At the upper end of a gripper's beam, one part ties the back plate to the two arms of the fixed jaw and stops the moving slide. Datum: the back plate's front face, the beam's middle plane, and the stop face that looks down at the slide.

- Back plate: two M8 screws come through it at 22 either side of the middle, 18 above the stop face.
- Jaw arms: they lie against the block's sides, 120 apart. One M8 screw through each, 15 ahead of the back plate and 18 up.
- Two bumpers with M6 studs, 10 long, stand on the stop face, 43 ahead and 41 either side.
- The beam ends 36 above the stop face and is 67 deep in front of the back plate.
- The slide can push on the bumpers with 4,000 N.
- The jaw's clamping moment goes through pins elsewhere.
- One a gripper, 600 a year

With the clamping moment taken elsewhere, this block has two jobs: to keep the jaw arms 120 mm apart and to stop the slide. A plain block does both, milled from 6061-T6 to 67 × 120 × 36 mm and tumbled to take off the sharp edges. It fills the end of the beam, so the sides need no brackets.

The slide's 4,000 N acts along the joint with the back plate. Two M8 screws at about 24 kN each, with friction of 0.15, hold 7.2 kN there before the side screws help.

All threads are blind. The M8 ones are 16 mm deep at the back and 17 at the sides, about two diameters, which suits aluminium. The side threads stop well short of the back ones, though both lie at the same height. The bumpers' M6 threads are 12 mm deep for their 10 mm studs.

The part in FreeCAD (millimetres):

```python
"""Fixed jaw mount.

x runs ahead, y across and z up, all from the robot's wrist centre. The back plate's front face is at x = 270, the beam's middle plane at y = 0 and the stop face at z = 335.
"""

import math
import FreeCAD as App
import Part
from FreeCAD import Vector

PITCH = {3: 0.5, 4: 0.7, 5: 0.8, 6: 1, 8: 1.25, 10: 1.5, 12: 1.75, 16: 2, 20: 2.5}
DRILL_POINT = 140
BEAM_FLOOR = 270
BEAM_FRONT = 337
BEAM_END = 371
BEAM_INSIDE = 72
TINE_T = 12
MOUNT_HALF = BEAM_INSIDE - TINE_T
SCREW_X = 313
RAIL_Y = 41
STOP_Z = 335


def holes(m, way, at, depth):
    """Tapped holes for screws of size m in the face that looks along way."""
    pitch = PITCH[m]
    d = round(m - pitch + 0.01, 1)
    drilled = depth + 2.5 * pitch
    tip = d / 2 / math.tan(math.radians(DRILL_POINT / 2))
    into = way * -1
    solids = []
    for p in at:
        thread = Part.makeCylinder(m / 2, depth, p, into)
        drill = Part.makeCylinder(d / 2, drilled, p, into)
        end = Part.makeCone(d / 2, 0, tip, p + into * drilled, into)
        solids.append(thread.multiFuse([drill, end]))
    return solids


SIDES = (("near", -1), ("far", 1))
MOUNT_Z = (STOP_Z + BEAM_END) / 2
BACK_BOLT_Y = (-22, 22)
MOUNT_BOLT = (285, MOUNT_Z)
BUMPERS = [(SCREW_X, -RAIL_Y), (SCREW_X, RAIL_Y)]
FIXED_BLOCK = (Vector(BEAM_FLOOR, -MOUNT_HALF, STOP_Z), Vector(BEAM_FRONT, MOUNT_HALF, BEAM_END))
FIXED_BLOCK_CUTS = {
    "back threads": holes(8, Vector(-1, 0, 0), [Vector(BEAM_FLOOR, y, MOUNT_Z) for y in BACK_BOLT_Y], 16),
    "bumper threads": holes(6, Vector(0, 0, -1), [Vector(x, y, STOP_Z) for x, y in BUMPERS], 12),
}
for name, side in SIDES:
    mouth = Vector(MOUNT_BOLT[0], side * MOUNT_HALF, MOUNT_BOLT[1])
    FIXED_BLOCK_CUTS[f"{name} side thread"] = holes(8, Vector(0, side, 0), [mouth], 17)

size = FIXED_BLOCK[1] - FIXED_BLOCK[0]
block = Part.makeBox(size.x, size.y, size.z, FIXED_BLOCK[0])
for solids in FIXED_BLOCK_CUTS.values():
    for solid in solids:
        block = block.cut(solid)

result = block
Part.show(result)
```
